Two plastic top covers of a mobile robot meet at mid-length over a raised hump. On each side something must hold the hump up from the frame and keep the cables beside it in order.

- Datum: the outer face of a 6 mm steel frame rail, at mid-length and at the height of the hump's underside. x points outward, y lengthwise, z up.
- The rail's top edge is at z -212, and the rail reaches more than 80 lower.
- The covers rest at z 0. Their M5 screws come from above at x 55, y ±82 and ±190, and must find threads.
- The covers' inner wall is about 70 out from the rail.
- Two cable bundles run lengthwise outside the rail at z -37 and z -151. Each is tied at two places with ties 3.6 wide.
- A hand may press with 100 N over any screw.
- 400 a year, indoors.

One bent sheet can do both jobs. I use 3 mm S355, laser-cut as a strip with two legs and bent once at each leg.

The strip is 22 mm wide and about 400 long, centred 55 mm from the rail, so it passes under all four screws and ends 4 mm short of the cover's wall. Self-clinching M5 nuts go in from below, since 3 mm is too thin for a good thread.

The legs are 40 mm wide, at y ±82, and lap the rail by 40 mm for welding. The strip's ends overhang them by 88 mm to the last screw: 100 x 88 / (22 x 3² / 6) = 267 MPa, below the 355 MPa yield.

Each leg has a pair of slots, 9 x 3 mm and 40 mm apart, at each cable height, so a tie passes through and round its bundle. The bracket is powder-coated with the frame.

CAD program (build123d, mm):

```python
"""Hump bracket."""

from functools import cache
from build123d import *

CLINCH = {4: (5.4, 7.9), 5: (6.4, 8.7)}
COVER_T = 3
HUMP_TOP = 340
HUMP_SIDE_X = 292
HUMP_SIDE_Y = (82, 190)
BRACKET_T = 3  # all small bent brackets; inner radius the same
POST_W = 40
RAIL_X = 231
RAIL_T = 6
HUMP_BRACKET_Z, HUMP_BRACKET_STRIP = 85, 22
TIE_Z = (186, 300)
TIE_SPAN = 40
TIE_SLOT = (6, 3)


def bent_section(plane, points, thickness=BRACKET_T, radius=BRACKET_T):
    """The section of bent sheet along these points of its middle."""
    with BuildSketch(plane) as section:
        with BuildLine():
            FilletPolyline(*points, radius=radius + thickness / 2)
        trace(line_width=thickness)
    return section.sketch


HUMP_BRACKET_HOLE = HUMP_SIDE_X - RAIL_X - RAIL_T
HUMP_BRACKET_HOLES = [(HUMP_BRACKET_HOLE, side * y) for y in HUMP_SIDE_Y for side in (-1, 1)]
HUMP_LEGS = (-HUMP_SIDE_Y[0], HUMP_SIDE_Y[0])


@cache
def make_hump_bracket():
    """The backs of its two legs lie on x = 0 against a rail; the humps of both covers rest on its top, z = 0."""
    mid = BRACKET_T / 2
    with BuildPart() as bracket:
        for y in HUMP_LEGS:
            extrude(bent_section(Plane.XZ.offset(y), [(mid, HUMP_BRACKET_Z - HUMP_TOP + COVER_T), (mid, -mid), (HUMP_BRACKET_HOLE, -mid)]), POST_W / 2, both=True)
        with BuildSketch():
            with Locations((HUMP_BRACKET_HOLE, 0)):
                SlotCenterToCenter(2 * HUMP_SIDE_Y[1], HUMP_BRACKET_STRIP, rotation=90)
        extrude(amount=-BRACKET_T)
        with Locations(HUMP_BRACKET_HOLES):
            Hole(CLINCH[5][0] / 2)
        with BuildSketch(Plane.YZ):
            with Locations([(y, z + s * TIE_SPAN / 2 - HUMP_TOP + COVER_T) for y in HUMP_LEGS for z in TIE_Z for s in (-1, 1)]):
                SlotOverall(TIE_SLOT[0] + TIE_SLOT[1], TIE_SLOT[1])
        extrude(amount=BRACKET_T, mode=Mode.SUBTRACT)
    return bracket.part


result = make_hump_bracket()
```
